Between the roll reducer and the aluminium forearm we need an adapter. Zero is the reducer's output face.

The output has an 85 mm spigot, 3 mm high, and sixteen M5 threads on a 100 mm circle, the first at 11.25°. The forearm's face is at 16 mm, 136 mm across, with an 84 mm recess 5 mm deep. Twelve M6 screws on a 116 mm circle come through it, at 24, 45 and 66° in each quarter, with a 6 mm clocking dowel at 90°. A plastic cable tube, 32 mm outside, passes through the middle; its 52 mm flange lies from 12 to 16 mm, with three M3 screws on a 43 mm circle. A zero pointer, 26 mm wide, sits on the rim at 180° with two M3 screws, 14 mm apart at 6 mm, its foot 64 mm from the axis and ending at 12 mm.

Torque peaks at 150 Nm. Bending reaches 850 Nm in work and 2,800 Nm in a crash. 400 a year.

Two bolt circles only 8 mm apart in radius must share one 16 mm plate, and one set needs threads in it. C45 steel gives strong M6 threads in that thickness. The hub is turned from bar, and its holes are made from the forearm's side, except the pointer's two.

The crash decides the M5 screws. The worst one takes 4 × 2,800 / (16 × 0.1) = 7 kN, less than a preload of 10 kN, so the joint stays shut. Their heads are sunk 6 mm so that the forearm lies flat. The M6 holes stand between them in angle, with at least 4 mm of steel to the nearest head's seat.

A recess fits the 85 mm spigot, and an 84 mm pilot, 4 mm high, centres the forearm. The middle is stepped, 32 mm and then 54 mm, for the tube and its flange. A slot in the rim, 4 mm deep, locates the pointer's foot, so its two small screws only hold it down.

The part in CadQuery (millimetres):

```python
"""J4 hub. z runs toward the forearm, and the reducer's output face, the brief's zero, lies at z = 197."""

import math
import cadquery as cq

PITCH = {3: 0.5}
TAP_DRILL = {3: 2.5, 6: 5}
CLEARANCE = {5: 5.5}
COUNTERBORE = {5: 10}
SLIP = 0.04
LEAD_IN = 0.5
DRILL_POINT = 140


def polar(radius, angle):
    return radius * math.cos(math.radians(angle)), radius * math.sin(math.radians(angle))


def blind_hole(d, depth, core, floor):
    """A blind hole along +z from the origin, with its deeper core drill and the drill's point."""
    tip = floor + core / 2 / math.tan(math.radians(DRILL_POINT / 2))
    return (
        cq.Workplane("XZ")
        .polyline([(0, 0), (d / 2, 0), (d / 2, depth), (core / 2, depth), (core / 2, floor), (0, tip)])
        .close()
        .revolve(360, (0, 0), (0, 1))
    )


J4_SPIGOT = (85, 3)
ROOT_D, HUB_FLANGE, ROOT, ROOT_PILOT = 136, 197, 213, 84
ROLL_TUBE_D = 32
ROLL_TUBE_SEAT = 209
POINTER, POINTER_FLAT, POINTER_TOP = (153, 209, 26, 3), 64, 75  # from, to, width, the blade's thickness; the slot's floor

# Flange, pilot and bores, with every square outer corner chamfered
hub = (
    cq.Workplane("XY", origin=(0, 0, HUB_FLANGE))
    .circle(ROOT_D / 2)
    .extrude(ROOT - HUB_FLANGE)
    .faces(">Z").edges().chamfer(LEAD_IN)
    .faces(">Z").workplane()
    .circle((ROOT_PILOT - SLIP) / 2)
    .extrude(4)
    .faces(">Z").workplane()
    .cboreHole(ROLL_TUBE_D, 54, ROOT + 4 - ROLL_TUBE_SEAT)
    .faces("<Z").workplane()
    .hole(J4_SPIGOT[0], J4_SPIGOT[1] + 0.5)
    .edges("<Z or >Z").chamfer(LEAD_IN)
    .edges(cq.selectors.RadiusNthSelector(0)).chamfer(LEAD_IN)
)

# Pointer slot
POINTER_PLANE = cq.Plane((0, 0, 0), (0, 0, 1), (-1, 0, 0))  # its x runs along the hub's axis, its z toward the hub's -x
width = POINTER[2] + SLIP
pointer_slot = (
    cq.Workplane(POINTER_PLANE)
    .workplane(offset=POINTER_FLAT)
    .center(POINTER[1] + 0.5 - width / 2, 0)
    .rect(width, width)
    .extrude(POINTER_TOP - POINTER_FLAT)
    .edges("|X").fillet(3.5)
)
hub = hub.cut(pointer_slot)

# Hub screws, root screws and roll tube screws
root_face = cq.Workplane("XY", origin=(0, 0, ROOT))
roll_tube_face = cq.Workplane("XY", origin=(0, 0, ROLL_TUBE_SEAT))
hub = (
    hub.copyWorkplane(root_face)
    .pushPoints([polar(50, 11.25 + 22.5 * k) for k in range(16)])
    .cboreHole(CLEARANCE[5], COUNTERBORE[5], 6)
    .copyWorkplane(root_face)
    .pushPoints([polar(58, 90 * k + a) for k in range(4) for a in (24, 45, 66)])
    .hole(6)
    .copyWorkplane(roll_tube_face)
    .pushPoints([polar(43 / 2, 90 + 120 * k) for k in range(3)])
    .hole(3)
)

# Root dowel, half its length and 1 mm deep
root_dowel = blind_hole(6, 9, 5.8, 10).rotate((0, 0, 0), (1, 0, 0), 180)
hub = hub.cut(root_dowel.translate((0, 58, ROOT)))

# Pointer screws
pointer_thread = blind_hole(3, 6, TAP_DRILL[3], 6 + 2.5 * PITCH[3]).rotate((0, 0, 0), (0, 1, 0), 90)
for v in (-7, 7):
    hub = hub.cut(pointer_thread.translate((-POINTER_FLAT, v, (HUB_FLANGE + POINTER[1]) / 2)))

result = hub
```
